This is the soft lid at one end of a waist pack that holds a motor drive. An emergency stop button looks out through it.

- Datum: the centre of the pack's rim, z outward.
- Rim: 112 mm deep and 118 mm high. Its corner radii are 11 mm at both lower corners, 16 mm at the upper front and 24 mm at the upper back. The lid is sewn to a zip up the front, over the top and 29 mm down the back. Below that the back edge is sewn to the pack as a hinge. The lower edge stays free where the pack's floor is open, 89 mm wide.
- Button: axis 21.5 mm above the datum, head 30 mm across with its underside at z = 23, and 4 mm of travel. The lid must never hold it up.
- The button's metal stand reaches z = 10. It is 40 mm wide and ends 14 mm above the button's axis.
- Worn against clothing, often opened.
- 5 a year.

A flat lid would lie against the metal stand, which sticks out 10 mm past the rim. So the cloth is drawn over a last into a shallow cushion, 18 mm deep. With 1.5 mm cloth its inside lies about 16 mm out and clears the stand by 6 mm. The last is a simple block, which suits a handful of lids a year.

Toward the top the cushion draws in by about 12.5 mm all round, so no hard corner catches a sleeve. Its foot follows the rim's four corner radii, and the seam lies flat.

The window is 32 mm across for the 30 mm head and is cut with a hollow punch after forming, when the cloth has its final shape. The head's underside stands 5 mm above the cloth. After 4 mm of travel there is still 1 mm left, so the button latches before it touches the lid.

CAD program (CadQuery, mm):

```python
"""End panel."""

import math
import cadquery as cq

FRAME_H = 54
STOP_Y = 52
PACK_D = 112
PACK_H = 118
CLOTH_T = 1.5
PACK_R = (11, 11, 16, 24)  # corners: low back, low front, high front, high back
END_PANEL = (18, 14)
DRIVE_AT = (38, 0, -PACK_H / 2 + CLOTH_T + FRAME_H / 2)
STOP_WINDOW = 32  # round the stop button in the far end panel
STOP_Z = DRIVE_AT[2] + STOP_Y


def outline(points, z):
    """A wire at height z from the corners (x, y, radius) of a rectangle."""
    wire = cq.Workplane("XY", origin=(0, 0, z))
    for i, (x, y, r) in enumerate(points):
        corner = cq.Vector(x, y)
        before = (cq.Vector(*points[i - 1][:2]) - corner).normalized() * r
        after = (cq.Vector(*points[(i + 1) % len(points)][:2]) - corner).normalized() * r
        start, end = corner + before, corner + after
        mid = corner + (before + after) * (1 - math.sqrt(0.5))
        wire = wire.lineTo(start.x, start.y) if i else wire.moveTo(start.x, start.y)
        wire = wire.threePointArc((mid.x, mid.y), (end.x, end.y))
    return wire.close().val()


def pack_section():
    """The rim's corners: x toward the pack's back and y up, with their radii."""
    return [(y * PACK_D / 2, z * PACK_H / 2, r) for (y, z), r in zip(((1, -1), (-1, -1), (-1, 1), (1, 1)), PACK_R)]


def dome(corners, depth, draw_in, under=0.0):
    """A cushion on the outline at z = 0, or the surface that lies so far under it."""
    sections = []
    for turn in range(0, 85, 12):
        sin, cos = math.sin(math.radians(turn)), math.cos(math.radians(turn))
        slope = math.hypot(depth * cos, draw_in * sin)
        out, inset = under * depth * cos / slope, draw_in * (1 - cos)
        z = depth * sin - under * draw_in * sin / slope
        shrunk = [(p[0] - math.copysign(inset + out, p[0]), p[1] - math.copysign(inset + out, p[1]), p[2] - out) for p in corners]
        sections.append(outline(shrunk, z))
    return cq.Workplane(obj=cq.Solid.makeLoft(sections))


def shaped_panel(corners, depth, draw_in):
    """The cloth of a cushion."""
    return dome(corners, depth, draw_in).cut(dome(corners, depth, draw_in, CLOTH_T))


stop_window = cq.Workplane("XY").center(0, STOP_Z).circle(STOP_WINDOW / 2).extrude(END_PANEL[0])

result = shaped_panel(pack_section(), *END_PANEL).cut(stop_window)
```
